One side of a small robot's forearm is open for the servo and its leads. I need a removable cover for it, 100 a year.

Take the wrist's axis as the datum, x back along the forearm, y up, z out from the forearm's flat side face. That face is bounded by a 23 mm radius round the datum, then by straight tangents to 10 mm radii centred at (48, ±13), then narrows to y = ±21 at x = 73 and ends at x = 74. The opening in it runs from x = 24 to 67.5 and to y = ±18.

Four blind M2.5 threads, 6 mm deep, stand in the face at x = 35 and 46, y = ±20.5.

Thin leads run over the face from the servo to the wrist's axis. They stand up to 5.1 mm proud and must not be pinched. The cover comes off whenever a lead is unplugged.

It carries no load, but gets knocked outdoors. Keep it light, since the arm lifts it.

At 100 a year a mould isn't repaid, and a light shell that gets knocked should be tough, so the cover is sintered in black PA12.

It follows the forearm's outline, with rounder corners at the rear end. The height is 7.5 mm with a 2 mm wall, which leaves 5.5 inside for leads that need 5.1. A 1.5 mm chamfer runs round the outer edge.

The threads lie close to the edge of the face. A closed recess for each screw head would break through the wall there, so the recesses are open to the side. The heads clamp on 3 mm of solid nylon, and M2.5 × 8 screws then reach 5 mm into the 6 mm threads.

Solid bosses under the screws carry the clamping straight to the forearm. The outside also has one low rib at the rear end and three short ones over the wrist's axis.

The part in CadQuery (millimetres):

```python
"""Forearm cover.

Here x runs forward along the forearm, with the wrist's axis at x = 146, and y is up. The forearm's face is z = 0, and the cover
rises from it toward -z. FORK_Z and WRIST_Z are places along x.
"""

import math
import cadquery as cq

CLEARANCE = {2.5: 2.9, 3: 3.4, 4: 4.5, 5: 5.5, 6: 6.6}
COUNTERBORE = {2.5: 5, 3: 6, 4: 7.6, 5: 9.5, 6: 11}
COVER_WALL = 2
FORK_Z = 72
WRIST_Z = 146
FORK = [(FORK_Z + 1, -20, 1), (98, -13, 10), (WRIST_Z, 0, 23), (98, 13, 10), (FORK_Z + 1, 20, 1)]  # the forearm's outline: x, y, radius
FOREARM_COVER_SCREWS = [(x, y) for x in (100, 111) for y in (-20.5, 20.5)]
COVER_RIBS, COVER_RIB_ENDS = [WRIST_Z + 8 * k for k in (-1, 0, 1)], (2, 15)  # short upright ribs over the wrist's axle


def wrap(circles, grow=0):
    """The closed line that runs counter-clockwise round circles (x, y, radius), as a belt does."""
    circles = [(x, y, r + grow) for x, y, r in circles]
    normals = []
    for (ax, ay, ar), (bx, by, br) in zip(circles, circles[1:] + circles[:1]):
        lean = (ar - br) / math.hypot(bx - ax, by - ay)
        normals.append(math.atan2(by - ay, bx - ax) - math.acos(lean))
    line = cq.Workplane("XY")
    for k, (x, y, r) in enumerate(circles):
        before = normals[k - 1]
        turn = (normals[k] - before) % (2 * math.pi)
        start, middle, end = [(x + r * math.cos(a), y + r * math.sin(a)) for a in (before, before + turn / 2, before + turn)]
        line = line.lineTo(*start) if k else line.moveTo(*start)
        line = line.threePointArc(middle, end)
    return line.close()


def cover_shell(outline, screws, height, size, grip):
    """A printed cover that stands on z = 0 and rises toward -z, with a sunk boss at each screw."""
    block = wrap(outline).extrude(-height)
    hollow = wrap(outline, -COVER_WALL).extrude(COVER_WALL - height)
    bosses = cq.Workplane("XY").pushPoints(screws).circle((COUNTERBORE[size] + 1.8) / 2).extrude(COVER_WALL - height)
    holes = cq.Workplane("XY").pushPoints(screws).circle(CLEARANCE[size] / 2).extrude(-grip)
    notches = (
        cq.Workplane("XY", origin=(0, 0, -height))
        .pushPoints([(x, y + math.copysign(2, y)) for x, y in screws])
        .slot2D(COUNTERBORE[size] + 4, COUNTERBORE[size], 90)
        .extrude(height - grip)
    )
    return (
        block.faces("<Z").edges().chamfer(1.5)
        .cut(hollow)
        .union(bosses)
        .cut(holes)
        .cut(notches)
        .intersect(block)
    )


FOREARM_COVER = [(FORK_Z + 5, -16, 5), *FORK[1:4], (FORK_Z + 5, 16, 5)]

part = cover_shell(FOREARM_COVER, FOREARM_COVER_SCREWS, 7.5, 2.5, 3)

# the rib at the rear end
rear_rib = cq.Workplane("XY", origin=(0, 0, -7.5)).center(FORK_Z + 10, 0).slot2D(15, 3).extrude(-1)

low, high = COVER_RIB_ENDS
ribs = (
    cq.Workplane("XY", origin=(0, 0, -7.5))
    .pushPoints([(x, (low + high) / 2) for x in COVER_RIBS])
    .slot2D(high - low + 2, 2, 90)
    .extrude(-0.8)
)

result = part.union(rear_rib).union(ribs)
```
